Needed: the right half of a wind-up toy's motor housing, over the wheels. Places are (mm ahead of the seam, mm above the floor); depths run right from the middle plane.

- It closes on a flat plate at depth 0. Four 1.5 mm pegs, at (±8.1, 33.9), (8.1, 11.5) and (−8.1, 21.8), come through and are headed over at depth 5.6.
- Turning in it: 1.5 mm shafts at (0.57, 24.95) and (0, 16.8). Wheels reach depth 4.45, and up to 6.9 mm from the first shaft and 5.2 mm from the second.
- 1 mm pins at (−6.13, 16.8) and (−5.21, 12.5) end at depth 5.3 and must not creep out. A star wheel on the first reaches 2.7 mm from it, close above the plate. A 1 mm thick pallet on the second must stay near the plate, to meet the star.
- A 1.5 mm pin at (0, 33.7) passes through, held tight.
- A leg slides past at depth 6.0; its eccentric starts at 5.7 and sweeps 4 mm round the lower shaft.
- The trunk round it is 20.9 mm deep inside, 24.9 mm wide, with 10.45 mm rounded sides. Inside, its floor is at height 8.25. Above 37.7 it rounds into the shoulders, also at 10.45 mm; ahead of the seam they fall 0.15 mm for each mm forward.
- 50,000 a year.

The cover lines up five axes with the other half, so all its holes come from one acetal moulding, parted at the rim, with 1 mm walls and 0.5° draft.

The four peg holes are 1.52 mm, a close slip fit that locates the cover before the pegs are headed. Both shafts run in 1.56 mm holes. The 1 mm pins enter blind 1.02 mm holes that end at depth 5.35, just past their ends, so they are shut in. Raised bosses outside leave 0.55 mm of wall there. The through pin is gripped in a 1.46 mm bore.

A 2.8 mm boss comes down to depth 1.3 and keeps the pallet within 0.3 mm of play above the plate.

Outside, a ring 0.3 mm high and 8.4 mm inside gives the leg a track at depth 5.9, and the eccentric turns inside it. The 20 mm tray lies against chest and back with its rounded edges. Ribs reach the trunk's side, and a yoke fills the shoulders.

The part in CadQuery (millimetres):

```python
"""Motor cover. The right half, over the wheels; the pegs' roots and the three pins dowel it to the case. A boss keeps the pallet in the plane of the star wheel,
and blind holes shut the pivot pins in."""

import math
import cadquery as cq


def polar(radius, angle, centre=(0, 0)):
    return centre[0] + radius * math.cos(math.radians(angle)), centre[1] + radius * math.sin(math.radians(angle))


TIN = 0.25
UNDERSIDE = 8
TRUNK_R, CHEST, CHEST_DROOP = 10.7, 37.7, 0.15  # the trunk rounds into the shoulders above CHEST, sooner in front
TRUNK_FLAT = 2  # half the flat on chest and back
MAIN_MODULE = 0.4
ESCAPE_MODULE = 0.3
SPREAD = 0.43
WHEEL_TEETH, PINION_TEETH = 32, 8  # both stages
CRANK_AT = (0, 16.8)
GUIDE_AT = (0, 33.7)
TO_ARBOR, TO_ESCAPE = 86, 180  # directions from the crank
PALLET_LEAN, PALLET_SPAN = 12, 4.4  # the pallet lies under the escape wheel, a little ahead
CENTRES = (WHEEL_TEETH + PINION_TEETH) / 2 + SPREAD
ARBOR_AT = polar(MAIN_MODULE * CENTRES, TO_ARBOR, CRANK_AT)
ESCAPE_AT = polar(ESCAPE_MODULE * CENTRES, TO_ESCAPE, CRANK_AT)
PALLET_AT = polar(PALLET_SPAN, 270 + PALLET_LEAN, ESCAPE_AT)
SHAFT_D = 1.5
PIN_D = 1
PIN_L = 8
RUNNING = 0.06
SLIP = 0.05
END_PLAY = 0.15
TOUCH = 0.02
TIGHT = 0.04  # the press fit on the through pin
LEAD_IN = 0.2
DRAFT = 0.5
FLOOR_R = 0.3
CASE_SIDE, CASE_FRONT, CASE_TOP, CASE_R, EDGE_R, WALL = 5.6, 10, 37.1, 3, 0.6, 1
CASE_BOTTOM = UNDERSIDE + TIN + SLIP
YOKE_AT, YOKE_R = 32, 1.5  # its corners bear so many degrees up the inside of the shoulders
STAY_AT, STAY_L, STAY_T, STAY_R = (7.7, 27.8), 7.5, 1.2, 0.5  # ribs that centre the motor in the trunk
TRACK_D, PAD_H = 8.4, 0.3  # the leg slides on a ring round the eccentric and on pads at the three pins
BOSS_D, PIN_BOSS_D, PIN_SEAT_L, ROOM_R = 3.3, 2.8, 2.4, 0.5
PEG_D, PEGS = 1.5, [(-8.1, 33.9), (8.1, 33.9), (8.1, 11.5), (-8.1, 21.8)]
DIVIDER_T = 0.3
STRIP_W = 4
INSIDE = CASE_SIDE - WALL
SPRING_PLANE = END_PLAY - INSIDE
PARTING = SPRING_PLANE + STRIP_W + END_PLAY
DECK = PARTING + DIVIDER_T
PALLET_T = 1
PAD_PLANE = CASE_SIDE + PAD_H
RETAINER_D = 5.4


def bore(part, places, mouth, diameter, depth=None):
    """Holes that enter from the underside, with a lead-in at the mouth."""
    underside = cq.Workplane(cq.Plane(origin=(0, 0, mouth), xDir=(1, 0, 0), normal=(0, 0, -1)))
    return (
        part.copyWorkplane(underside)
        .pushPoints([(x, -y) for x, y in places])
        .cskHole(diameter, diameter + 2 * LEAD_IN, 90, depth)
    )


def case_block(inset=0):
    """A slab under the deck with the outline of the case."""
    return (
        cq.Workplane(origin=(0, 0, DECK))
        .moveTo(0, (CASE_TOP + CASE_BOTTOM) / 2)
        .rect(2 * (CASE_FRONT - inset), CASE_TOP - CASE_BOTTOM - 2 * inset)
        .extrude(-1)
        .edges("|Z")
        .fillet(CASE_R - inset)
    )


def yoke_outline(foot, radius):
    """The top of the case, which carries the shells by their shoulders."""
    x, y = polar(CASE_FRONT - YOKE_R, YOKE_AT, (0, CHEST))
    return (
        cq.Workplane(origin=(0, 0, DECK))
        .polyline([(-x, foot), (x, foot), (x, y - CHEST_DROOP * (x + YOKE_R)), (-x, y)])
        .close()
        .offset2D(radius)
    )


# A tray with five posts and the yoke above it. Its edges nest in the trunk, and two stays reach the trunk's side.
tray = (
    case_block()
    .union(yoke_outline(CASE_TOP - CASE_R, YOKE_R).extrude(-1))
    .edges("|Z")
    .filter(lambda edge: CASE_TOP - WALL < edge.Center().y < CASE_TOP)
    .fillet(WALL)
    .faces(">Z")
    .wires()
    .toPending()
    .extrude(CASE_SIDE - DECK, taper=DRAFT, combine=False)
    .faces(">Z")
    .edges()
    .fillet(EDGE_R)
)

# the room is drawn ROOM_R too small, then grown to round its corners
post_r = BOSS_D / 2 + ROOM_R
posts = cq.Workplane(origin=(0, 0, DECK)).pushPoints([*PEGS, GUIDE_AT]).circle(post_r).extrude(-1)
web = cq.Workplane(origin=(0, 0, DECK)).moveTo(GUIDE_AT[0], GUIDE_AT[1] + post_r).rect(2 * post_r, 2 * post_r).extrude(-1)
room = (
    case_block(WALL + ROOM_R)
    .cut(posts)
    .cut(web)
    .faces(">Z")
    .wires()
    .toPending()
    .offset2D(ROOM_R)
    .extrude(INSIDE - DECK, taper=DRAFT, combine=False)
    .faces(">Z")
    .edges()
    .fillet(FLOOR_R)
)
yoke_room = (
    yoke_outline(CASE_TOP + ROOM_R, YOKE_R - WALL)
    .extrude(INSIDE - DECK, taper=DRAFT)
    .faces(">Z")
    .edges()
    .fillet(FLOOR_R)
)

stay_end = TRUNK_FLAT + STAY_R + math.sqrt((TRUNK_R - TIN - STAY_R) ** 2 - (STAY_AT[0] + STAY_T / 2 - STAY_R) ** 2)
stays = (
    cq.Workplane(origin=(0, 0, CASE_SIDE))
    .pushPoints([STAY_AT, (-STAY_AT[0], STAY_AT[1])])
    .slot2D(STAY_L, STAY_T, 90)
    .extrude(stay_end - CASE_SIDE, taper=DRAFT)
    .faces(">Z")
    .edges()
    .fillet(STAY_R)
)

track_r = TRACK_D / 2 + WALL
track = (
    cq.Sketch()
    .push([CRANK_AT])
    .circle(track_r)
    .reset()
    .push([ESCAPE_AT, PALLET_AT])
    .circle(BOSS_D / 2)
    .reset()
    .clean()
    .vertices()
    .filter(lambda corner: corner.X < 0 and abs(math.dist((corner.X, corner.Y), CRANK_AT) - track_r) < TOUCH)
    .fillet(ROOM_R)
    .reset()
    .push([CRANK_AT])
    .circle(TRACK_D / 2, mode="s")
    .reset()
    .push([GUIDE_AT])
    .circle(RETAINER_D / 2)
    .reset()
)
pads = cq.Workplane(origin=(0, 0, CASE_SIDE)).placeSketch(track).extrude(PAD_H)

# the roots of the stays and pads, inside the rounded border
roots = cq.selectors.BoxSelector(
    (WALL - CASE_FRONT, CASE_BOTTOM + WALL, CASE_SIDE - TOUCH),
    (CASE_FRONT - WALL, CASE_TOP - ROOM_R, CASE_SIDE + TOUCH),
    boundingbox=True,
)
tray = tray.cut(room).cut(yoke_room).union(stays).union(pads).edges(roots).fillet(LEAD_IN)

boss_end, pin_end = DECK + PALLET_T + 2 * END_PLAY, PARTING - PIN_SEAT_L + PIN_L + SLIP
boss = (
    cq.Workplane(cq.Plane(origin=(*PALLET_AT, INSIDE), xDir=(1, 0, 0), normal=(0, 0, -1)))
    .circle(PIN_BOSS_D / 2)
    .extrude(INSIDE - boss_end, taper=DRAFT)
)
cover = tray.union(boss).edges(cq.selectors.NearestToPointSelector((*PALLET_AT, INSIDE))).fillet(FLOOR_R)
for axis, mouth in ((PALLET_AT, boss_end), (ESCAPE_AT, INSIDE)):
    cover = bore(cover, [axis], mouth, PIN_D + TOUCH, pin_end - mouth)
cover = bore(cover, PEGS, DECK, PEG_D + TOUCH)
cover = (
    cover.copyWorkplane(cq.Workplane(origin=(0, 0, PAD_PLANE)))
    .pushPoints([GUIDE_AT])
    .cskHole(SHAFT_D - TIGHT, SHAFT_D - TIGHT + 2 * LEAD_IN, 90)
)
cover = bore(cover, [ARBOR_AT, CRANK_AT], INSIDE, SHAFT_D + RUNNING)

result = cover
```
